Frame of a hand-held pipette, 50,000 a year. Heights count from its lower mouth; x runs backward from the plunger axis.

- Grip within 30 × 40 mm; hangs from the index finger; wiped with ethanol.
- ABS cone holder enters below and stays, thrusting 30 N up at 13.5. Its 19.6 mm drum shows at 34.5 to 58.5 behind a 9.5 × 28.5 × 0.5 pane.
- 4 mm shaft. Stops: facing down at 95, up at 97 (25 N). Two 13.4 mm discs run centred from 74 to 95.
- Above 97: 18.6 mm spring, 19.5 mm support, 17.5 × 1.5 O-ring on a 17.7 mm groove at 116.5, M22 × 1 nut threaded 121 to 126, moving 1.5 in.
- Ejector leg behind x = 12, back at 19, slides 8 mm. Its 4 mm spring stands at x = 15.7 on 97; stops at 95 and 117 (25 N). Its thumb pad, up to 19 mm wide, reaches back to x = 31 with its underside at 123.
- Hook cover: two barbed legs at x = −24, 4.4 either side, catching at 127.

One part must carry every stop, so I mould it in ABS, which also welds to the holder. The grip is 25 × 35 mm, with walls of 1.2 to 1.4 mm at the mouth that thicken upward with 0.5° draft.

- A 0.7 mm ledge at 13.5 takes the holder's thrust and its weld.
- A 2 mm shoulder gives both plunger stops. Its 4.2 mm hole guides the shaft.
- Above it the bore opens to 20.2 mm, which squeezes the O-ring about 18%. A lead-in lets the ring enter, and the thread above ends in a ledge that stops the nut.
- Three ribs, 7.05 to 7.3 mm from the axis, centre the discs. Their lower ends are bevelled to lead the discs in.
- A pocket behind the bore holds the ejector spring. Its top at 117 and its underside at 95 are the ejector's stops.
- The hook, 18 mm wide, has a finger rest of 15 mm radius and is hollowed from above. Ledges beside its slot catch the cover's barbs.
- The pane lies in a recess 0.6 mm deep, just below the surface.

The model, in FreeCAD:

```python
"""Handle."""

import FreeCAD as App
import Part
from FreeCAD import Vector
from math import cos, radians, sin, sqrt, tan

draft = 0.5
lean = tan(radians(draft))
eject = 8
grip_r, grip_half, grip_back, flank = 13.6, 12.5, 21.4, 19.5
wall, rim_r, seam_x, seam_w, seam_step = 1.4, 0.6, 11.6, 0.5, 0.2
top_z, top_slope, channel_top, channel_wall, tube_r = 129.5, 7, 110, 1.35, 13
window_z, window, recess, recess_depth = 46.5, (6, 24), (10, 29), 0.6
shoulder_foot, shoulder_top, bore_d = 95, 97, 20.2
rib_z, rib_r, rib_w, ribs = 66, 7.3, 1.2, 3
spring_x, pocket_x = 15.7, 17.4  # the ejector spring and the back of its pocket
finger_x, finger_z, finger_r = -24, 110.5, 15
crest_x, crest_r, tip_angle = -19.5, 18, 29
hook_w, hook_tip_w, hook_wall = 18, 14.5, 1.4
slot_l, slot_w = 12, 4.6
ledge_y = 4.4
ledge_z = 127
hollow_x = -31
holder_z = 11.5
holder_flange = 2
weld_z, weld_ledge = holder_z + holder_flange, 0.7  # the flange is welded against a ledge in the handle's wall
shaft_d = 4
nut_thread = 22
nut_top = 126
nut_thread_z = 121
nut_run = 1.5
pad_z = 123
seat_z = pad_z + 2
ejector_spring = (0.45, 4, 22, 35, seat_z - shoulder_top)


def level(z):
    return Vector(0, 0, z)


def outline(*points, origin=Vector(0, 0, 0), x_dir=Vector(1, 0, 0), y_dir=Vector(0, 0, 1)):
    """A closed profile; on the XZ plane its points are (radius, height), and a third number rounds that corner."""
    corners = [origin + x_dir * p[0] + y_dir * p[1] for p in points]
    path = []
    for i, p in enumerate(points):
        corner = corners[i]
        if len(p) == 2:
            path.append((corner,))
            continue
        before = (corners[i - 1] - corner).normalize()
        after = (corners[(i + 1) % len(corners)] - corner).normalize()
        half = before.getAngle(after) / 2
        middle = corner + (before + after).normalize() * (p[2] / sin(half) - p[2])
        reach = p[2] / tan(half)
        path.append((corner + before * reach, middle, corner + after * reach))
    edges = []
    for here, there in zip(path, path[1:] + path[:1]):
        if len(here) == 3:
            edges.append(Part.Arc(*here).toShape())
        edges.append(Part.LineSegment(here[-1], there[0]).toShape())
    return Part.Wire(edges)


def rectangle(x, y, length, width, inset=0.0, radius=0.0, y_dir=Vector(0, 1, 0)):
    """A rectangle about (x, y), drawn in by the inset."""
    a, b = length / 2 - inset, width / 2 - inset
    corner = (radius - inset,) if radius else ()
    return outline(*[(x + i * a, y + j * b) + corner for i, j in ((-1, -1), (1, -1), (1, 1), (-1, 1))], y_dir=y_dir)


def slot(start, end, radius):
    """A slot between two centres."""
    along = (end - start).normalize() * radius
    across = Vector(-along.y, along.x)
    return Part.Wire([
        Part.LineSegment(start - across, end - across).toShape(),
        Part.Arc(end - across, end + along, end + across).toShape(),
        Part.LineSegment(end + across, start + across).toShape(),
        Part.Arc(start + across, start - along, start - across).toShape(),
    ])


def drafted(section, start, end, angle=draft):
    """The solid between two places of a section, which is drawn in by the draft on its way; section(inset) draws it."""
    inset = (end - start).Length * tan(radians(angle))
    return Part.makeLoft([section(0).translated(start), section(inset).translated(end)], True, True)


def prism(wire, height):
    return Part.Face(wire).extrude(level(height))


def crown(side, corner, top_x, radius, inset=0.0):
    """An arc from the corner over (top_x, 0) to the mirrored corner, rounded into the sides; its first point and its edges."""
    sag = corner.x - top_x
    centre = Vector(top_x + (corner.y**2 + sag**2) / (2 * sag), 0)
    spoke = corner - centre
    crown_r = spoke.Length
    along = (corner - side).normalize()
    normal = (spoke - along * spoke.dot(along)).normalize()
    height = spoke.dot(normal) - radius
    pivot = centre + normal * height + along * sqrt((crown_r - radius)**2 - height**2)
    outward = (pivot - centre).normalize()
    first = [pivot + d * (radius - inset) for d in (normal, (normal + outward).normalize(), outward)]
    last = [Vector(p.x, -p.y) for p in reversed(first)]
    top = centre + (Vector(top_x, 0) - centre).normalize() * (crown_r - inset)
    return first[0], [Part.Arc(*first).toShape(), Part.Arc(first[2], top, last[0]).toShape(), Part.Arc(*last).toShape()]


def grip_section(inset=0.0, shrink=0.0):
    """The grip: round in front, two flats, two flanks and a crowned back; shrink draws the finished section in."""
    r, half, back, a = grip_r - inset, grip_half - inset, grip_back - inset, radians(flank)
    rear = sqrt(grip_r**2 - grip_half**2) - inset * tan(a / 2)
    heel = back - 0.3
    heel_y = half - (heel - rear) * tan(a)
    end, arcs = crown(Vector(rear, half), Vector(heel, heel_y), back, max(3.5 - inset, 0.8), shrink)
    r, half, rear = r - shrink, half - shrink, rear - shrink * tan(a / 2)
    front = -sqrt(r**2 - half**2)
    points = [Vector(front, half), Vector(rear, half), end]
    left = Part.makePolygon(points).Edges
    right = Part.makePolygon([Vector(p.x, -p.y) for p in reversed(points)]).Edges
    nose = Part.Arc(Vector(front, -half), Vector(-r, 0), Vector(front, half)).toShape()
    return Part.Wire(left + arcs + right + [nose])


def behind(x, z0, z1):
    """All that lies behind a wall which starts from x at z0 and leans back toward z1."""
    wire = outline((x, z0), (40, z0), (40, z1), (x + lean * abs(z1 - z0), z1), origin=Vector(0, -20, 0))
    return Part.Face(wire).extrude(Vector(0, 40, 0))


def under_crest():
    """All that lies under the sloping top, which curls down over the hook."""
    a = radians(top_slope)
    centre = Vector(crest_x - crest_r * sin(a), 0, top_z - crest_x * tan(a) - crest_r * cos(a))
    start = centre + Vector(sin(a), 0, cos(a)) * crest_r
    end = centre - Vector(crest_r, 0, 0)
    middle = centre + Vector(sin(a) - 1, 0, cos(a)).normalize() * crest_r
    sides = Part.makePolygon([start, Vector(60, 0, start.z - (60 - start.x) * tan(a)), Vector(60, 0, -30), Vector(end.x, 0, -30), end])
    face = Part.Face(Part.Wire([Part.Arc(end, middle, start).toShape()] + sides.Edges))
    return face.translated(Vector(0, -40, 0)).extrude(Vector(0, 80, 0))


def make_hook():
    finger = Vector(finger_x, 0, finger_z)
    a = radians(tip_angle)
    along = Vector(cos(a), 0, -sin(a))
    # narrows toward its round end
    tip = outline((-hook_tip_w / 2, 0, 5), (hook_tip_w / 2, 0, 5), (hook_w / 2, 15, 40), (hook_w / 2, 30), (-hook_w / 2, 30), (-hook_w / 2, 15, 40),
                  origin=finger - along * 25, x_dir=Vector(0, 1, 0), y_dir=Vector(sin(a), 0, cos(a)))
    hook = Part.Face(tip).extrude(along * 50).common(under_crest())
    crest = min(hook.Faces, key=lambda f: f.CenterOfMass.x)
    hook = hook.makeFillet(0.8, [e for e in crest.Edges if e.CenterOfMass.x < crest_x - 1])
    hook = hook.common(Part.makeBox(52, 60, 150, Vector(-60, -30, 0)))
    # crowned finger rest with bevelled edges
    end, arcs = crown(Vector(finger_r + 3.5, 10), Vector(finger_r + 0.25, 6.3), finger_r, 2)
    sides = Part.makePolygon([Vector(end.x, -end.y), Vector(finger_r + 3.5, -10), Vector(0, -10), Vector(0, 10), Vector(finger_r + 3.5, 10), end])
    groove = Part.Face(Part.Wire(arcs + sides.Edges).translated(finger))
    return hook.cut(groove.revolve(finger, Vector(0, 1, 0), 360))


def hook_hollow():
    """Cores the hook out from above, leaving a ledge at each end of the slot."""
    top, foot = level(top_z + 4), level(top_z + 4 - 13)
    hollow = drafted(lambda inset: rectangle(hollow_x + 25 / 2, 0, 25, slot_l, inset, 1.5), top, foot)
    hollow = hollow.cut(Part.makeCone(grip_r + lean * 13, grip_r, 13, foot))
    for y in (ledge_y + 2, -ledge_y - 2):
        hollow = hollow.cut(drafted(lambda inset: rectangle(finger_x, y, slot_w + 2, 4, -inset), top, foot))
    return hollow.cut(Part.makeCylinder(finger_r + hook_wall, 20, Vector(finger_x, 10, finger_z), Vector(0, -1, 0)))


def hook_slot():
    reach = (slot_l - slot_w) / 2
    start, end = Vector(finger_x, -reach), Vector(finger_x, reach)
    opening = drafted(lambda inset: slot(start, end, slot_w / 2 - inset), level(ledge_z - 4), level(ledge_z), 1)
    return opening.cut(Part.makeCone(2.5, 2.5 + 4 * tan(radians(1)), 4, Vector(finger_x + slot_w / 2 + 1.4, 0, ledge_z - 4)))


def handle_room():
    """The mouth guides the cone holder up to its ledge; the ejector leg's way behind has none."""
    room = drafted(lambda inset: grip_section(wall, inset), level(0), level(shoulder_foot))
    narrow = drafted(lambda inset: grip_section(wall + lean * weld_z + weld_ledge, inset), level(weld_z), level(shoulder_foot))
    ledge = Part.makeBox(40, 40, shoulder_foot - weld_z, Vector(-20, -20, weld_z))
    ledge = ledge.cut(behind(seam_x - 0.6, 0, shoulder_foot)).cut(narrow)
    return room.cut(ledge)


def pad_room(foot):
    """The step in the handle's back, down which the pad travels."""
    depth = top_z - foot
    tube = Part.makeCone(tube_r, tube_r + lean * depth, depth, level(top_z), Vector(0, 0, -1))
    return behind(seam_x, top_z, foot).cut(tube)


bore_r, thread_r, thread_foot, hole_r = bore_d / 2, nut_thread / 2, nut_thread_z - nut_run, shaft_d / 2 + 0.1

rear = Part.makeBox(20, 40, top_z + 5, Vector(seam_x, -20, 0))
handle = prism(grip_section(), top_z + 5).cut(rear)
handle = handle.fuse(prism(grip_section(seam_step), top_z + 5).common(rear)).removeSplitter()
handle = handle.makeFillet(rim_r, [e for e in handle.Edges if e.CenterOfMass.z < 0.001])
handle = handle.common(under_crest())
handle = handle.fuse(make_hook()).removeSplitter()

# blend under the hook
blend = [e for e in handle.Edges
         if abs(e.CenterOfMass.y) < 0.1 and abs(e.CenterOfMass.x + grip_r) < 1.5
         and finger_z < e.CenterOfMass.z < finger_z + finger_r]
handle = handle.makeFillet(5, blend)
handle = handle.cut(hook_hollow())
handle = handle.cut(hook_slot())
handle = handle.cut(handle_room())
handle = handle.cut(pad_room(channel_top))
handle = handle.makeFillet(0.4, [e for e in handle.Edges
                                 if abs(e.CenterOfMass.z - channel_top) < 0.001 and e.CenterOfMass.x > tube_r + 1])

# seam down each flank
seam = Part.makeBox(seam_w, 40, channel_top, Vector(seam_x, -20, 0))
handle = handle.cut(seam.cut(prism(grip_section(2 * seam_step), channel_top)))

# ejector channel
channel = drafted(lambda inset: grip_section(channel_wall, lean * (top_z - channel_top) + inset), level(channel_top), level(shoulder_foot))
handle = handle.cut(channel.common(pad_room(shoulder_foot))).removeSplitter()

slope = tan(radians(top_slope))
handle = handle.makeFillet(0.45, [e for e in handle.Edges
                                  if e.CenterOfMass.x > -10
                                  and all(abs(v.Z + v.X * slope - top_z) < 0.001 for v in e.Vertexes)])

# pocket of the ejector spring, whose top and floor stop the ejector
pocket = drafted(lambda inset: rectangle(pocket_x - 5.9 / 2, 0, 5.9, 7.2, inset), level(shoulder_foot), level(seat_z - eject))
handle = handle.fuse(pocket).removeSplitter()
spring_room = drafted(lambda inset: slot(Vector(spring_x, 0), Vector(spring_x + 1.5, 0), (ejector_spring[1] + 0.7) / 2 - inset),
                      level(seat_z - eject), level(shoulder_top))
handle = handle.cut(spring_room)

# Bore above the shoulder, with the O-ring's lead-in and the nut's thread
bore = outline((0, shoulder_foot), (hole_r + 0.3, shoulder_foot), (hole_r, shoulder_foot + 0.3), (hole_r, shoulder_top),
               (bore_r - lean * (thread_foot - shoulder_top), shoulder_top, 0.4), (bore_r, thread_foot - 1), (bore_r + 0.35, thread_foot),
               (thread_r, thread_foot), (thread_r, nut_top + 1), (thread_r + 0.2, top_z + 5), (0, top_z + 5))
handle = handle.cut(Part.Face(bore).revolve(Vector(0, 0, 0), Vector(0, 0, 1), 360))

# guide ribs
grown = lean * (shoulder_foot - rib_z)
rib = drafted(lambda inset: rectangle(rib_r - grown + 5.4 / 2, 0, 5.4, rib_w + 2 * grown, inset), level(shoulder_foot), level(rib_z))
handle = handle.fuse([rib.rotated(Vector(0, 0, 0), Vector(0, 0, 1), 60 + i * 360 / ribs) for i in range(ribs)]).removeSplitter()
# Their lead-in centres the two discs
handle = handle.cut(Part.makeCone(rib_r + 2.5, rib_r - 1, 7, level(rib_z)))

for (width, height), depth, taper in ((recess, recess_depth, 5), (window, 3, 1)):
    opening = drafted(lambda inset: rectangle(0, window_z, width, height, inset, y_dir=Vector(0, 0, 1)),
                      Vector(0, -grip_half, 0), Vector(0, depth - grip_half, 0), taper)
    handle = handle.cut(opening)

result = handle
Part.show(result)
```
